- Closes the roll gearbox of a small robot arm and carries the barrel that supports the forearm.
- Datum: gearbox front face on the roll axis, z forward, x and y across.
- Pocket to shut: Ø65 about the axis, Ø45.5 about the countershaft at (−27.7, 22.5), Ø18 about (−22, 47.3).
- Gearbox face: M4 threads at (35.1, 20.3), (26, −31), (−28.6, −28.6) and (−22, 62.8); Ø4 dowels at (0, −39.5) and (−37, 56.3), standing 4.7 proud.
- Countershaft: Ø5 end, bearing 5 × 11 × 5 from z 0 forward, about 300 N.
- Roll wheel: Ø62.4, its face at z −2; its Ø31 hub passes forward.
- Barrel: seated at z 8, spigot Ø39.97 × 4, flange Ø68 with four M4 threads at radius 29.5 (5°, 95°, 185°, 275°). It brings 64 N·m of bending.
- An outer cover is screwed on with M3 at (−10, 58.3) and (−44.7, 24.5).
- Three yearly.

The lid places two things against the gearbox: the countershaft's front bearing and the barrel. I mill it from 6061 plate and cut the Ø40 pilot, the bearing seat and both dowel seats in one set-up, so the gear centres keep their distance.

It fills the 8 mm between gearbox and barrel. The bearing pocket is 5.1 mm deep with a 1 mm relief, which leaves a closed skin of 1.9 mm.

The barrel's screws come from behind. Their heads lie under the roll wheel, which runs only 2 mm away, so they are sunk 4.2 mm. Four more M4 screws from the front hold the lid on, outside the barrel's flange.

Two Ø4 dowels locate it. One has a round hole, the other a slot that points at the first and takes up any error in their distance. The outline follows the pocket, with bosses for the screws.

The model, in OpenSCAD:

```openscad
// Roll lid. x, y and the way of z are the brief's, but the gearbox's front face lies at z = 86, not 0.

$fn = 96;
eps = 0.01;

CLEARANCE = 4.5;  // M4
COUNTERBORE = 8;
SINK = 4.2;
LEAD_IN = 0.5;
SEAT_FIT = 0.01;
// a dowel that only clocks a piece enters a slot: along it, and across it
DOWEL_TRAVEL = 1;
DOWEL_PLAY = 0.02;
REAM_STOCK = 0.2;
END_PLAY = 0.1;

function polar(radius, angle, centre = [0, 0]) = centre + radius * [cos(angle), sin(angle)];
function pattern(radius, count, start = 0) = [for (k = [0 : count - 1]) polar(radius, start + 360 * k / count)];
function centres(tooth_module, a, b) = tooth_module * (a + b) / 2;

MOTOR_SQUARE = 40;  // 40 mm servo flange
ROLL_PINION = 17;  // teeth
COUNTER_WHEEL = 85;
COUNTER_PINION = 17;
ROLL_TEETH = 102;
WHEEL_MODULE = 0.5;
ROLL_MODULE = 0.6;
COUNTER_WHEEL_TIP = WHEEL_MODULE * (COUNTER_WHEEL + 2);
COUNTER_ANGLE = 141;
ROLL_MOTOR_ANGLE = 77;
COUNTER_AT = polar(centres(ROLL_MODULE, COUNTER_PINION, ROLL_TEETH), COUNTER_ANGLE);
ROLL_MOTOR_AT = polar(centres(WHEEL_MODULE, ROLL_PINION, COUNTER_WHEEL), ROLL_MOTOR_ANGLE, COUNTER_AT);
GEARBOX_FRONT = 86;
LID_FRONT = 94;
GEARBOX_WALL = 4;
BEARING_OUTSIDE = 11;  // 685
BEARING_WIDTH = 5;
LID_BOLTS = concat([for (a = [30, -50, -135]) polar(40.5, a)], [ROLL_MOTOR_AT + [0, 15.5]]);
LID_DOWELS = [polar(39.5, -90), ROLL_MOTOR_AT + [-15, 9]];
LID_BOSS = 5.5;
BARREL_BOLTS = pattern(29.5, 4, 5);
CONE_BOLTS = [ROLL_MOTOR_AT + [12, 11], COUNTER_AT + [-17, 2]];
LID = LID_FRONT - GEARBOX_FRONT;
PILOT = 40;
RELIEF = 8.5;
DOWEL = 4;
DOWEL_DEPTH = 5;
CONE_TAP = 3;

// Places holes that open in the front face, toward +z.
module front(places) {
    for (p = places) translate([p[0], p[1], LID_FRONT]) children();
}

// Places holes that open in the gearbox's face, toward -z.
module back(places) {
    for (p = places) translate([p[0], p[1], GEARBOX_FRONT]) rotate([180, 0, 0]) children();
}

// Goes down from z = 0.
module hole(diameter, depth) {
    translate([0, 0, -depth]) cylinder(d = diameter, h = depth + eps);
}

module bore(diameter, depth) {
    hole(diameter, depth);
    translate([0, 0, -LEAD_IN])
        cylinder(r1 = diameter / 2, r2 = diameter / 2 + LEAD_IN + eps, h = LEAD_IN + eps);
}

module screw() {
    hole(COUNTERBORE, SINK);
    hole(CLEARANCE, LID + eps);
}

module ream(diameter, depth) {
    hole(diameter, depth);
    hole(diameter - REAM_STOCK, depth + 1);
}

// Its flanks clock the piece, and its length takes up the error in the dowel's distance from the aim.
module dowel_slot(at, aim) {
    way = at - aim;
    translate(at) rotate(atan2(way[1], way[0])) hull()
        for (side = [-1, 1]) translate([side * DOWEL_TRAVEL / 2, 0]) circle(d = DOWEL + DOWEL_PLAY);
}

module disc(at, radius) {
    translate(at) circle(radius);
}

module gearbox_outline() {
    corner = MOTOR_SQUARE / 2 - 5.5;
    hull() {
        for (i = [0 : 2]) disc(LID_BOLTS[i], LID_BOSS);
        for (side = [-1, 1]) disc(ROLL_MOTOR_AT + [side * corner, corner], 7);
        disc(COUNTER_AT, COUNTER_WHEEL_TIP / 2 + 1 + GEARBOX_WALL);
        disc(LID_DOWELS[0], 4.5);
        disc([10, -6], 28);
    }
}

module lid_holes() {
    // pilot
    back([[0, 0]]) bore(PILOT, LID + eps);
    // bearing
    back([COUNTER_AT]) bore(BEARING_OUTSIDE - SEAT_FIT, BEARING_WIDTH + END_PLAY);
    // relief
    back([COUNTER_AT]) hole(RELIEF, BEARING_WIDTH + END_PLAY + 1);
    // dowel
    back([LID_DOWELS[0]]) ream(DOWEL, DOWEL_DEPTH);
    // dowel slot
    translate([0, 0, GEARBOX_FRONT - eps]) linear_extrude(height = DOWEL_DEPTH + eps)
        dowel_slot(LID_DOWELS[1], LID_DOWELS[0]);
    // gearbox
    front(LID_BOLTS) screw();
    // barrel
    back(BARREL_BOLTS) screw();
    // cone
    front(CONE_BOLTS) hole(CONE_TAP, LID + eps);
}

difference() {
    translate([0, 0, GEARBOX_FRONT]) linear_extrude(height = LID) gearbox_outline();
    lid_holes();
}
```
